This is the fixed body of a robot joint's gearhead; we need 1,200 a year. Heights run from the mounting face, positive toward the output.

- Frame: four M6 screws on a 75 mm square, put in from behind, with 10 mm heads. Stay within a 100 mm square.
- Bearing ring on the mounting face: 66 mm H6 bore, eight M4 threads on an 81 mm circle from 22.5°, 3 mm dowel at 180°, 67 × 1.5 mm O-ring between.
- Ring gear: 70 mm outside, front face at -15.5, sixteen M3 clearance holes on a 62 mm circle from 11.25°, dowel at 90°.
- Motor adapter: 70 mm spigot, face at -31, four M4 clearance holes on a 79 mm circle from 0°, dowel at 215°.
- A 51.1 mm toothed cup flexes 0.34 mm inside. The output flange's back is at 2.5.

It carries 96 N m, 165 N m in emergencies, and 145 N m of tilt. Keep it light; the outside air is damp.

The ring gear and the adapter both need a 70 mm seat, so one bore from -31 to -15.5 takes the two and keeps them in line. It and the front spigot are finished in one chucking, because together they centre the gear on its output bearing.

Aluminium 6061-T6 keeps the mass down. The part is turned from billet, its square and holes are milled, and it is anodised against damp.

The flange is 14 mm thick. Behind it each corner is notched 17 mm, with a 9.5 mm radius about the M6 screw, which leaves 4.5 mm round the head for a tool. The 54 mm inner bore clears the flexing cup by more than 1 mm. The spigot is 2 mm high and stops 0.5 mm short of the turning flange.

The M4 screws for the bearing ring pass through from behind, with their heads seated 8 mm below the seam, so the adapter covers them.

CAD program (build123d, mm):

```python
"""Housing."""

import math
from build123d import *

EDGE, LEAD_IN = 0.3, 0.5  # chamfers
PILOT_PLAY = 0.01  # comes off each spigot, which is so drawn in the middle of its band
TAP_DRILL = {3: 2.5, 4: 3.3, 5: 4.2, 6: 5.0}
CLEARANCE = {3: 3.4, 4: 4.5}  # ISO 273 medium
HEAD_BORE = {3: 6, 4: 8}  # for ISO 4762 heads
DRILL_POINT = 140
DOWEL_D = 3
DOWEL_DEPTH = 5
PIN_FIT = 0.02  # stock reamers, this far under a pin to press it and over it to let it slide
DOWEL_PRESS = DOWEL_D - PIN_FIT
GLAND_W = 2
GLAND_DEPTH = 1.15
CASE_ORING = 67
SQUARE, CORNER_CUT, FLANGE_T = 90, 5, 14
MOUNT_SPAN, MOUNT_D = 75, 7  # for four M6 frame bolts
NOTCH_AT, NOTCH_EDGE = 28, 1.5  # room for their heads
NOTCH_R = MOUNT_SPAN / 2 - NOTCH_AT
SEAM_Z = -31
HOUSING_BLANK_D = 122
SPIGOT_H, CUP_ROOM_D = 2, 54
RING_BORE = 66
RING_PCD = 81
RING_SCREWS = 8
RING_SCREW_Z = -23
SPLINE_D = 70
SPLINE_Z = -15.5
SPLINE_THREAD, SPLINE_DRILL = 7, 8.5
SPLINE_PCD = 62
SPLINE_SCREWS = 16
ADAPTER_PCD = 79
ADAPTER_THREAD = 7.5
ADAPTER_DRILL = 9


def polar(d, angle):
    return (d / 2 * math.cos(math.radians(angle)), d / 2 * math.sin(math.radians(angle)))


def bolt_circle(d, count, first=0):
    return [polar(d, first + 360 * k / count) for k in range(count)]


MOUNT_SPOTS = bolt_circle(MOUNT_SPAN * math.sqrt(2), 4, 45)
RING_SPOTS = bolt_circle(RING_PCD, RING_SCREWS, 180 / RING_SCREWS)
SPLINE_SPOTS = bolt_circle(SPLINE_PCD, SPLINE_SCREWS, 180 / SPLINE_SCREWS)
ADAPTER_SPOTS = bolt_circle(ADAPTER_PCD, 4)
RING_DOWEL, SPLINE_DOWEL, ADAPTER_DOWEL = polar(RING_PCD, 180), polar(SPLINE_PCD, 90), polar(ADAPTER_PCD, 215)


def half_section(*corners):
    """Half of a turned section in XZ. A corner is (diameter, z), or (diameter, z, chamfer or fillet, its size)."""
    with BuildSketch(Plane.XZ) as section:
        with BuildLine():
            Polyline([(d / 2, z) for d, z, *_ in corners], close=True)
        make_face()
        for d, z, ease, size in sorted((c for c in corners if len(c) == 4), key=lambda c: c[3]):
            ease(section.vertices().sort_by_distance((d / 2, z, 0))[0], size)
    return section.sketch


def point_length(d):
    return d / 2 / math.tan(math.radians(DRILL_POINT / 2))


def blind_hole(d, depth, thread=0):
    """The room of a drilled hole below z = 0; with a thread's length, of a hole tapped Md."""
    core = TAP_DRILL[d] if thread else d
    tapped = [(d, -thread), (core, -thread)] if thread else []
    with BuildPart() as hole:
        revolve(half_section((0, 0), (d, 0), *tapped, (core, -depth), (0, -depth - point_length(core))), Axis.Z)
    return hole.part


def from_front(spots, z):
    return [Location((x, y, z)) for x, y in spots]


def from_behind(spots, z):
    return [Location((x, y, z), (180, 0, 0)) for x, y in spots]


def rim(part, z):
    """The outer edges of the largest flat face at that height."""
    faces = part.faces().filter_by(Plane.XY).filter_by_position(Axis.Z, z - EDGE, z + EDGE)
    return faces.sort_by(SortBy.AREA)[-1].outer_wire().edges()


def flange_outline():
    with BuildSketch() as outline:
        Rectangle(SQUARE, SQUARE)
        chamfer(outline.vertices(), CORNER_CUT)
    return outline.sketch


def body_outline():
    """The square behind the flange, notched at each corner."""
    with BuildSketch() as outline:
        Rectangle(SQUARE, SQUARE)
        with GridLocations(2 * NOTCH_AT + SQUARE, 2 * NOTCH_AT + SQUARE, 2, 2):
            RectangleRounded(SQUARE, SQUARE, NOTCH_R, mode=Mode.SUBTRACT)
        chamfer([v for v in outline.vertices() if math.isclose(max(abs(v.X), abs(v.Y)), SQUARE / 2)], NOTCH_EDGE)
    return outline.sketch


def housing_section():
    spigot = RING_BORE - PILOT_PLAY
    return half_section(
        (CUP_ROOM_D, SPIGOT_H, chamfer, LEAD_IN), (spigot, SPIGOT_H, chamfer, EDGE), (spigot, 0),
        (HOUSING_BLANK_D, 0), (HOUSING_BLANK_D, SEAM_Z),
        (SPLINE_D, SEAM_Z, chamfer, LEAD_IN), (SPLINE_D, SPLINE_Z), (CUP_ROOM_D, SPLINE_Z, chamfer, EDGE))


with BuildPart() as housing:
    extrude(flange_outline(), FLANGE_T, both=True)
    extrude(body_outline(), SEAM_Z)
    revolve(housing_section(), Axis.Z, mode=Mode.INTERSECT)
    chamfer(rim(housing.part, 0) + rim(housing.part, SEAM_Z), EDGE)
    with Locations(MOUNT_SPOTS):
        CounterSinkHole(MOUNT_D / 2, MOUNT_D / 2 + EDGE, counter_sink_angle=90)
    with BuildSketch():  # O-ring groove under the bearing ring
        Circle(CASE_ORING / 2 + GLAND_W)
        Circle(CASE_ORING / 2, mode=Mode.SUBTRACT)
    extrude(amount=-GLAND_DEPTH, mode=Mode.SUBTRACT)
    with Locations(from_behind(RING_SPOTS, SEAM_Z)):
        CounterBoreHole(CLEARANCE[4] / 2, HEAD_BORE[4] / 2, RING_SCREW_Z - SEAM_Z)
    with Locations(from_behind(SPLINE_SPOTS, SPLINE_Z)):
        add(blind_hole(3, SPLINE_DRILL, SPLINE_THREAD), mode=Mode.SUBTRACT)
    with Locations(from_behind(ADAPTER_SPOTS, SEAM_Z)):
        add(blind_hole(4, ADAPTER_DRILL, ADAPTER_THREAD), mode=Mode.SUBTRACT)
    with Locations(from_front([RING_DOWEL], 0) + from_behind([SPLINE_DOWEL], SPLINE_Z) + from_behind([ADAPTER_DOWEL], SEAM_Z)):
        add(blind_hole(DOWEL_PRESS, DOWEL_DEPTH), mode=Mode.SUBTRACT)

result = housing.part
```
